- One of two swinging blades on a small aircraft's rotor that turns clockwise seen from above.
- Datum: the blade's own pivot axis, on the flat top of the motor.
- Pivots: 5.25 mm to either side of the rotor's axis.
- Shoulder screw: shoulder 2.2 mm across and 4.0 mm high, under a head 4.0 mm across and 1 mm high. The blade must swing freely on it.
- Lift: 60 g per rotor at 7,700 rpm, for about 6 mN m. Top speed unloaded is 10,200 rpm.
- Folding: both blades lie parallel, on the same side of the motor, with their pivots 10.5 mm apart. The free length there is 70 mm from the pivot.
- Near the pivot an arm passes overhead at 6.7 mm.
- Blades strike walls and furniture, and users replace them.
- 400,000 a year, four per aircraft.

Strikes decide the material: PP bends and springs back where a stiffer plastic would snap. The blade is moulded in one piece with its pivot boss.

The boss is 6.4 mm across and 5.8 mm high, 0.9 mm below the passing arm. The screw's head lies in a recess 2 mm deep, which leaves 3.8 mm under the head and 0.2 mm of end play. The hole is 2.4 mm, so spin can throw the blade out.

The blade reaches 57 mm. Its pitch falls from about 18° near the root to 7° at the tip, since the tip moves faster. Seen from above, the blade is up to 15.4 mm wide, more than the 10.5 mm between folded pivots. The slope lets them nest: at 22 mm out, one blade lies 10.5 x 4.9/15.4 = 3.3 mm above the other, and each is 1.2 mm thick.

At 10,200 rpm a 0.7 g blade centred 28 mm from the rotor's axis pulls 0.0007 x 0.028 x 1,068² = 22 N. The neck beside the boss has about 7 mm², so it sees some 3 MPa.

CAD program (CadQuery, mm):

```python
"""Clockwise blade."""

import cadquery as cq

BOSS_D = 6.4
BOSS_H = 5.8
BOSS_SINK_D = 4.6
BOSS_SINK = 2
SHOULDER_D = 2.2
BOSS_WAIST = 3.1
BOSS_CHAMFER = 0.3
BLADE = [(1.6, 2.2, 3.7, -2.2, 2.7, 1.6), (6, 4.6, 4.6, -4.2, 1.8, 1.5), (13, 6.4, 5.1, -7.0, 0.7, 1.3), (22, 6.6, 4.9, -8.8, 0, 1.2),
         (31, 6.2, 4.4, -8.7, 0.1, 1.1), (40, 5.5, 3.7, -7.3, 0.6, 1.0), (49, 4.5, 3.0, -5.2, 1.2, 0.9), (57, 3.2, 2.3, -2.7, 1.6, 0.85)]
BLADE_EDGE, BLADE_CAMBER = 0.6, 0.05


def blade_line(row, hand, along, lift=0):
    """A point of a section: along runs from 0 at the trailing edge to 1 at the leading edge."""
    r, front_y, front_z, back_y, back_z, _ = row
    return cq.Vector(r, hand * (back_y + (front_y - back_y) * along), back_z + (front_z - back_z) * along + 4 * BLADE_CAMBER * (front_y - back_y) * along * (1 - along) + lift)


hand = -1

sections = []
for row in BLADE:
    upper, lower = ([blade_line(row, hand, along, way * thick / 2) for along, thick in ((0, BLADE_EDGE), (0.5, row[5]), (1, BLADE_EDGE))] for way in (1, -1))
    sections.append(cq.Wire.assembleEdges([
        cq.Edge.makeThreePointArc(*upper),
        cq.Edge.makeLine(upper[2], lower[2]),
        cq.Edge.makeThreePointArc(*lower[::-1]),
        cq.Edge.makeLine(lower[0], upper[0]),
    ]))
blade = cq.Workplane(obj=cq.Solid.makeLoft(sections))

boss = (
    cq.Workplane("XZ")
    .polyline([(0, 0), (0, BOSS_H), (0.04 + BOSS_CHAMFER - BOSS_D / 2, BOSS_H), (0.04 - BOSS_D / 2, BOSS_H - BOSS_CHAMFER), (-BOSS_D / 2, BOSS_WAIST), (0.04 - BOSS_D / 2, 0)])
    .close()
    .revolve(360, (0, 0, 0), (0, 1, 0))
)

result = (
    boss.union(blade)
    .faces(">Z")
    .workplane(origin=(0, 0, BOSS_H))
    .cboreHole(SHOULDER_D + 0.2, BOSS_SINK_D, BOSS_SINK)
)
```
